Needed: a mount for the air pressure regulator on a robot's sanding head, 100 a year.

- Positions run along the head's axis from its mounting flange, and sideways from its middle.
- The support is the flat side of an aluminium block. It spans 93 to 110 mm along the head and 47 mm either way. Two M5 threads, 9 mm deep, lie at 101.5 mm, 40 mm either side of the middle.
- The regulator weighs 0.42 kg, and is 100 mm long along the head and 50 mm wide. Its middle should lie at 85 mm. Two ears, 3 mm thick, take M4 x 8 screws at 29 and 141 mm.
- Behind the block the head is round and lies 10 mm lower.
- The head works in any attitude, in dust. Allow a 50 N knock at the free end.

The regulator is far longer than the 17 mm strip that can hold it, so the mount is a flat plate that overhangs at both ends. No bend is needed.

It is laser cut from 5 mm 5052 sheet, 96 x 136 mm, and reaches from 14 to 150 mm along the head. Both ears thus rest fully on it. The M4 threads are cut in the plate. An 8 mm screw passes the 3 mm ear and uses the plate's whole thickness without standing out behind.

A 50 N knock at the rear end has a lever of 79 mm to the block's edge. With a section modulus of 96 x 5² / 6 = 400 mm³ that is 10 MPa. The two M5 screws stand outside the regulator's 50 mm width, so a key reaches them with the regulator in place. Corners are rounded to 6 mm, and the plate is anodised.

The model, in build123d:

```python
"""Valve shelf."""

from build123d import *

FLOAT_L = 93
GUIDE_BLOCK = (110, 130, 17)
CLEAR = {3: 3.4, 4: 4.5, 5: 5.5, 6: 6.6, 8: 9, 10: 11}
Z = Vector(0, 0, 1)
CUT = Mode.SUBTRACT
HANG = (Align.CENTER, Align.CENTER, Align.MAX)


def spots(points, way):
    """Places at these points, with z pointing out of the work along way."""
    return [Plane(tuple(p), z_dir=way).location for p in points]


def on_z(points, z, way=1):
    return spots([(x, y, z) for x, y in points], Z * way)


def within(frame, places):
    return [frame * p for p in places]


def block(x0, x1, y0, y1, z0, z1, r=0, mode=Mode.ADD):
    """A block between these faces, its upright edges rounded by r."""
    with BuildSketch(Plane.XY.offset(z0)) as plan:
        with Locations(((x0 + x1) / 2, (y0 + y1) / 2)):
            RectangleRounded(x1 - x0, y1 - y0, r) if r else Rectangle(x1 - x0, y1 - y0)
    extrude(plan.sketch, z1 - z0, mode=mode)


def holes(places, d, depth):
    with Locations(*places):
        Cylinder(d / 2, depth, align=HANG, mode=CUT)


def clearance(places, m, depth):
    holes(places, CLEAR[m], depth)


UNITS = {
    "Wheel drive": (200, 100, 60, 5), "Lift drive": (160, 90, 50, 4), "Spindle drive": (160, 90, 50, 4), "Arm controller": (220, 200, 120, 8), "Computer": (200, 130, 70, 7),
    "Safety controller": (110, 90, 100, 0), "Converter": (160, 90, 45, 4), "Contactor": (70, 60, 75, 0), "Main fuse": (90, 36, 35, 0), "Brake chopper": (120, 70, 60, 4),
    "Compressor": (176, 100, 130, 5), "Charger": (320, 200, 100, 9), "Tilt sensor": (50, 40, 24, 0), "Arm junction box": (64, 50, 34, 0), "Side range sensor": (44, 26, 14, 0),
    "Fuse block": (100, 60, 40, 0), "Mains breaker": (44, 84, 68, 0), "Dust converter": (70, 100, 45, 4), "Hatch switch": (44, 22, 14, 0), "Hatch key": (44, 22, 11, 0),
    "Vibrator": (70, 44, 40, 0), "Head converter": (56, 32, 22, 0), "Pressure regulator": (100, 50, 76, 0), "Head terminal box": (56, 60, 42, 0), "Range sensor": (50, 34, 64, 0)}


def ears(size):
    return [(s * (size[0] / 2 + 6), 0) for s in (-1, 1)]


def ear_places(name, place, z=0):
    return within(place, on_z(ears(UNITS[name]), z))


SHELF_POINTS = [(s * 40, FLOAT_L + GUIDE_BLOCK[2] / 2) for s in (-1, 1)]
SHELF_T = 5
SHELF_BEND = 120
SENSOR_TILT = 45
SHELF_UNITS = {"Pressure regulator": Pos(0, 85, SHELF_T) * Rot(0, 0, 90), "Head terminal box": Pos(0, 56, SHELF_T) * Rot(0, 0, -90),
               "Range sensor": Pos(0, SHELF_BEND) * Rot(SENSOR_TILT, 0, 0) * Pos(0, 29, SHELF_T)}


def drill_shelf(*units):
    """A shelf's y runs along the head."""
    clearance(on_z(SHELF_POINTS, SHELF_T), 5, SHELF_T)
    for name in units:
        holes(ear_places(name, SHELF_UNITS[name]), 4, SHELF_T)


with BuildPart() as shelf:
    block(-48, 48, 14, 150, 0, SHELF_T, 6)
    drill_shelf("Pressure regulator")

result = shelf.part
```
